A wooden knob spins on this pin at the end of a coffee mill's crank. The pin holds the knob on for life and is fixed to the crank at a bench press, with the knob already in place.

Measured from the crank's upper face, along the pin:
- Crank: steel, 2.66 mm thick, with a 4.1 mm hole.
- Knob: 30 mm high, with a 6 mm bore. A recess in its top, 7.7 mm across and 2.5 deep, hides the pin's end. The knob needs a little end play, and the pin must stay below its top.

The hand pushes sideways with up to 30 N, at worst near the top of the knob. Wood swells in a damp kitchen, and the knob must still turn. Volume: 50,000 a year.

Riveting closes this joint, so the steel has to be soft: C10C, cold headed in two blows and plated with black nickel.

The 5.5 mm shank leaves 0.5 mm in the bore for swelling wood. It is 27.9 mm long, while the knob measures 27.5 from foot to recess, so the knob keeps 0.4 mm of end play however hard the rivet is struck. The shoulder, not the wood, stops on the crank.

The head is 7.2 mm across and 1.6 high. Its top is at 29.5 mm, half a millimetre below the knob's. Its edge is rounded.

A 4 mm tenon passes through the crank's hole and is upset to 4.8 mm underneath. With 30 N at 28 mm, and no help from the shoulder, it bends at 840/6.3 = 133 MPa. A 0.2 mm fillet eases its root. It reaches 0.15 mm past the edge of the crank's 4.1 mm hole, and on a sharp edge it would hold the shoulder about 0.07 mm off the crank. The crank's designer is therefore asked for a 0.2 mm chamfer on the hole's upper side. That opens the edge to 4.5 mm, and the fillet ends at 4.4, so the shoulder sits flat.

The part in FreeCAD (millimetres):

```python
"""Knob pin."""

import FreeCAD as App
import Part
from FreeCAD import Vector

CRANK_T = 2.66
KNOB_H = 30
KNOB_SINK = 2.5
KNOB_PLAY = 0.2
PIN_D, PIN_HEAD, PIN_HEAD_H = 5.5, 7.2, 1.6
TENON_D = 4
TENON_ROOT = 0.2  # needs a 0.2 chamfer on the upper side of the crank's hole
UPSET_D, UPSET_H = 4.8, 1.3
PIN_L = KNOB_H - KNOB_SINK + 2 * KNOB_PLAY
end_d = UPSET_D
end_h = UPSET_H

head = Part.makeCylinder(PIN_HEAD / 2, PIN_HEAD_H, Vector(0, 0, PIN_L))
head = head.makeFillet(
    0.6, [e for e in head.Edges if abs(e.CenterOfMass.z - PIN_L - PIN_HEAD_H) < 1e-3]
)
shank = Part.makeCylinder(PIN_D / 2, PIN_L)
tenon = Part.makeCylinder(TENON_D / 2, CRANK_T, Vector(0, 0, -CRANK_T))

pin = head.multiFuse([shank, tenon]).removeSplitter()
root = [
    e
    for e in pin.Edges
    if abs(e.CenterOfMass.z) < 1e-3 and e.Curve.Radius < PIN_D / 2 - 0.1
]
pin = pin.makeFillet(TENON_ROOT, root)

# riveted under the crank
upset = Part.makeCylinder(end_d / 2, end_h, Vector(0, 0, -CRANK_T - end_h))

result = pin.fuse(upset).removeSplitter()
Part.show(result)
```
